Four blocks carry the bearings of a belt conveyor's two drums, one on the outside of each 8 mm side plate. One design must serve all four places.

- Bearing: 20 × 47 × 18 mm, outer ring standing still. Its inner face is 1 mm outside the side plate.
- One bearing of each drum is held endways by a 1 mm ring on each side, 37 × 47 mm. The other must float.
- At the tail the block slides along the belt to tension it, by at least 1% of the 3,565 mm between drums. A screw pushes on the middle of its end.
- At the drive end it must stay put.
- M8 screws hold it, threaded into the side plate, which is 144 mm high.
- Belt pull: 350 N on each block.
- An encoder's M8 shoulder screw goes in 44.4 mm from the shaft's axis.
- 160 a year.

One block can both slide and stay put if its slots are used differently. Four slots, 9 mm wide with 45 mm between end centres, run along the belt. At the tail, all screws start near the same end of their slots, which leaves 40 mm of take-up. At the drive, they sit at the outermost ends on both sides, so the block can't move either way.

The bearing seat is bored from the side-plate face to 47.02 mm, a sliding fit for a ring that stands still. It is 20.2 mm deep. A bearing with both rings fills 20 mm and is held; without them it floats. A 40 mm hole goes on through, and the remaining 2.8 mm lip retains the ring.

The outline is 140 × 100 × 23 mm, milled from 6061-T6 plate. The load is small, and aluminium cuts quickly. One M8 thread takes the encoder's screw.

CAD program (build123d, mm):

```python
"""Flange block."""

import math
from build123d import *

CLEAR = {4: 4.5, 5: 5.5, 6: 6.6, 8: 9, 10: 11, 12: 13.5, 16: 17.5, 24: 26}  # ISO 273 medium
DOWN = (Align.CENTER, Align.CENTER, Align.MAX)


def grid(width, height, x=0, y=0):
    return [(x + a * width / 2, y + b * height / 2) for a, b in ((-1, -1), (1, -1), (1, 1), (-1, 1))]


BEARING_D = 47
BEARING_W = 18
SEAT_D = BEARING_D + 0.02
LOCATING_T = 1
SEAT_DEPTH = BEARING_W + 2 * LOCATING_T + 0.2
FLANGE_BLOCK, FLANGE_BLOCK_T, BLOCK_SLOTS, BLOCK_SLOT = (140, 100), 23, grid(72, 76), 45  # the last is the slots' 45, of which the tail drum has 40 as take-up, 1.1 % of the centres


def bored(d, depth):
    Cylinder(d / 2, depth, align=DOWN, mode=Mode.SUBTRACT)


def on(points, z):
    return Locations(*[(x, y, z) for x, y in points])


def under(points, z):
    return Locations(*[Pos(x, y, z) * Rot(180, 0, 0) for x, y in points])


def rounded(width, height, radius, z, y=0):
    with BuildSketch(Plane.XY.offset(z)) as section:
        with Locations((0, y)):
            RectangleRounded(width, height, radius)
    return section.sketch


ENCODER_SCREW = (-36, 26)
FLANGE_BLOCK_TAPS = [(-math.hypot(*ENCODER_SCREW), 0)]

with BuildPart() as block:
    extrude(rounded(*FLANGE_BLOCK, 8, 0), amount=FLANGE_BLOCK_T)
    with under([(0, 0)], 0):
        bored(SEAT_D, SEAT_DEPTH)
        bored(40, FLANGE_BLOCK_T)
        Cone(SEAT_D / 2 - 0.1, SEAT_D / 2 + 0.6, 0.7, align=DOWN, mode=Mode.SUBTRACT)
    with BuildSketch():
        with Locations(*BLOCK_SLOTS):
            SlotCenterToCenter(BLOCK_SLOT, CLEAR[8])
    extrude(amount=FLANGE_BLOCK_T, mode=Mode.SUBTRACT)
    with on(FLANGE_BLOCK_TAPS, FLANGE_BLOCK_T):
        bored(8, FLANGE_BLOCK_T)

result = block.part
```
